The upright of a robot's lift guides a carriage with two arms. Heights are from the floor; depth is from the plane on which the rails lie.

- Foot on the base at 42. Base brackets hold both sides with M6 bolts at heights 90 and 135, 10 and 38 mm deep.
- Two rails, 15 mm wide, from 460 to 1,060, centred 28 mm either side of the middle; M3 every 40 mm. They must be parallel.
- Screw-bearing blocks at 416 and 1,071.5, and a motor bracket from 1,079 to 1,140, in the same plane as the rails. The blocks have 4 mm dowels 24 mm either side.
- A cover is screwed on 49 mm behind that plane; inside it is 109 mm wide.
- The carriage puts 82 N m on the rails, up to height 995. Its weight, 180 N, is on the screw, which hangs in the upper block 37 mm in front of the rails' plane. Lean at 995: at most 3 mrad.
- Leads for the motor run up the column.
- Two end switches sit on the middle line at 541 and 999, 1 mm in front of the rails' plane, each on two M3 16 mm apart. Their leads go in 26 mm below.
- The carriage's leads, in a 12 mm sleeve, go in at the front at 62 and come out at 392, 33 mm left of the middle as seen from the front. Their clip has an M5 at 355, 19 mm left.
- 100 a year.

Stiffness decides. A sawn 6063 box tube, 100 x 50 x 5, fits the cover and carries the leads inside. With the front milled its second moment is about 497,000 mm⁴. The weight on the screw pulls 63 mm in front of the tube's neutral axis, which adds 180 x 0.063 = 11 N m to the 82. From the upper bolts to the carriage are 860 mm, so it leans 93,000 x 860 / (69,000 x 497,000) = 2.3 mrad.

An extruded tube isn't flat enough for rails. I mill 1 mm off the front, from below the lower block to the top, in one set-up. That gives rails, blocks and bracket one plane, and the dowel holes are reamed in the same set-up. A land 41 mm wide stays between the rails. Each rail is pushed against its edge, which makes them parallel without measuring.

The blocks are screwed on from inside the tube, through the front wall. Holes of 10 mm in the back wall let the key in. The tube ends at 1,200, 60 mm above the motor bracket, so the cover's top can be screwed to it too.

The model, in FreeCAD:

```python
"""Spine. z is the height from the floor; the rails lie on the plane y = 187, and depth runs toward +y."""

import FreeCAD as App
import Part
from FreeCAD import Vector

LIFT_RANGE = (-220, 230)
CLEAR = {2: 2.4, 2.5: 2.9, 3: 3.4, 4: 4.5, 5: 5.5, 6: 6.6, 8: 9}
DOWELS = {"seam": (3, 8), "block": (4, 10), "waist stop": (4, 12), "stop": (4, 16)}  # ISO 8734
B6001 = (12, 28, 8, 17.1)
SLIP = 0.01
COLUMN_Z = (180, 1166)
SPINE_W, SPINE_D, SPINE_WALL, SPINE_R, SPINE_Y, SPINE_TOP = 100, 50, 5, 5, 186, 1200
SPINE_BACK = SPINE_Y + SPINE_D
RAIL_Y, LAND_Z = SPINE_Y + 1, (440, 1060)  # the milled face that rails, blocks and motor bracket share; a land stays between the rails
RAIL_W = 15
RAIL_X = 28
RAIL_Z = (460, 1060)
RAIL_PITCH = 40
BLOCK_Z = (735, 795)
SCREW_Z = (426, 1066)
IDLE_H = 20
THRUST_Z = (1064, 1079)
BEARINGS_TOP = SCREW_Z[1] + 2 * B6001[2]  # the upper bearing stands proud of the thrust block, and centres the motor bracket
MOTOR_Z = 1140
FLAG_Z = sum(BLOCK_Z) / 2
SENSOR_Z = (FLAG_Z + LIFT_RANGE[0] - 4, FLAG_Z + LIFT_RANGE[1] + 4)  # end switches: the carriage trips each as its range ends
LOOP_X = -33
LOOP_Z = 392
CLIP_SCREW = 14  # P-clip 12 x 12, M5
COVER_SCREWS = [(35, sum(COLUMN_Z) / 2 + z) for z in (-477, -160, 160, 477)]
CHASSIS_Z = 42
STAY_BOLTS = (90, 135)


def rounded_bar(w, d, r):
    """An upright bar with rounded corners, as tall as the spine and on its axis."""
    bar = Part.makeBox(w, d, SPINE_TOP - CHASSIS_Z, Vector(-w / 2, SPINE_MIDDLE - d / 2, CHASSIS_Z))
    return bar.makeFillet(r, [e for e in bar.Edges if e.BoundBox.ZLength > 1])


def drill(places, d, way, depth=SPINE_WALL):
    """Cutters for plain holes that start at the places and run along way."""
    return [Part.makeCylinder(d / 2, depth, place, way) for place in places]


def free(d):
    """The reamed hole that slips onto a dowel."""
    return round(d + 2 * SLIP, 2)


FRONT = Vector(0, -1, 0)
BACK = Vector(0, 1, 0)
LEFT = Vector(-1, 0, 0)
SPINE_MIDDLE = SPINE_Y + SPINE_D / 2
IDLE_Z = (SCREW_Z[0] - IDLE_H, SCREW_Z[0])
RAIL_HOLES = [RAIL_PITCH * (k + 0.5) for k in range((RAIL_Z[1] - RAIL_Z[0]) // RAIL_PITCH)]
SEAT_START = IDLE_Z[0] - 2
LIFT_RAIL_SCREWS = [Vector(x, RAIL_Y, RAIL_Z[0] + z) for x in (-RAIL_X, RAIL_X) for z in RAIL_HOLES]
IDLE_SCREWS = [Vector(x, RAIL_Y, sum(IDLE_Z) / 2) for x in (-13, 13)]
THRUST_SCREWS = [Vector(x, RAIL_Y, sum(THRUST_Z) / 2) for x in (-36, -12, 12, 36)]
IDLE_DOWELS, THRUST_DOWELS = ([Vector(x, RAIL_Y, sum(heights) / 2) for x in (-24, 24)] for heights in (IDLE_Z, THRUST_Z))
BRACKET_SCREWS = [Vector(x, RAIL_Y, z) for x in (-36, 36) for z in (BEARINGS_TOP + 12, MOTOR_Z - 22)]
HEAD_REAR_SCREWS = [Vector(x, SPINE_BACK, SPINE_TOP - 12) for x in (-30, 30)]
COLUMN_SCREWS = [Vector(way * x, SPINE_BACK, z) for way in (-1, 1) for x, z in COVER_SCREWS]
SENSOR_SCREWS = [Vector(0, SPINE_Y, z + dz) for z in SENSOR_Z for dz in (-8, 8)]
FIXED_CLIP = Vector(LOOP_X + CLIP_SCREW, SPINE_Y, LOOP_Z - 37)
SPINE_CABLE_WAYS = {
    25: [Vector(0, SPINE_Y, CHASSIS_Z + 20)],
    18: [Vector(LOOP_X, SPINE_Y, LOOP_Z)],
    7: [Vector(0, SPINE_Y, z - 26) for z in SENSOR_Z],
}
STAY_HOLES = [Vector(SPINE_W / 2, SPINE_MIDDLE + y, z) for y in (-14, 14) for z in STAY_BOLTS]

spine = rounded_bar(SPINE_W, SPINE_D, SPINE_R + 1)
spine = spine.cut(rounded_bar(SPINE_W - 2 * SPINE_WALL, SPINE_D - 2 * SPINE_WALL, 1))

# milled flat in one set-up; each rail is pushed against an edge of the land
land_w = 2 * RAIL_X - RAIL_W
milled = Part.makeBox(SPINE_W, RAIL_Y - SPINE_Y, SPINE_TOP - SEAT_START, Vector(-SPINE_W / 2, SPINE_Y, SEAT_START))
land = Part.makeBox(land_w, RAIL_Y - SPINE_Y, LAND_Z[1] - LAND_Z[0], Vector(-land_w / 2, SPINE_Y, LAND_Z[0]))
spine = spine.cut(milled.cut(land))

holes = drill(IDLE_DOWELS + THRUST_DOWELS, free(DOWELS["block"][0]), BACK)
holes += drill(LIFT_RAIL_SCREWS + SENSOR_SCREWS, 3, BACK)
inside = IDLE_SCREWS + THRUST_SCREWS + BRACKET_SCREWS
holes += drill(inside, CLEAR[5], BACK)
holes += drill([Vector(p.x, SPINE_BACK, p.z) for p in inside], 10, FRONT)  # for the key
holes += drill(COLUMN_SCREWS + HEAD_REAR_SCREWS, 4, FRONT)
holes += drill([FIXED_CLIP], 5, BACK)
holes += drill(STAY_HOLES, CLEAR[6], LEFT, SPINE_W)
for d, places in SPINE_CABLE_WAYS.items():
    holes += drill(places, d, BACK)

result = spine.cut(holes)
Part.show(result)
```
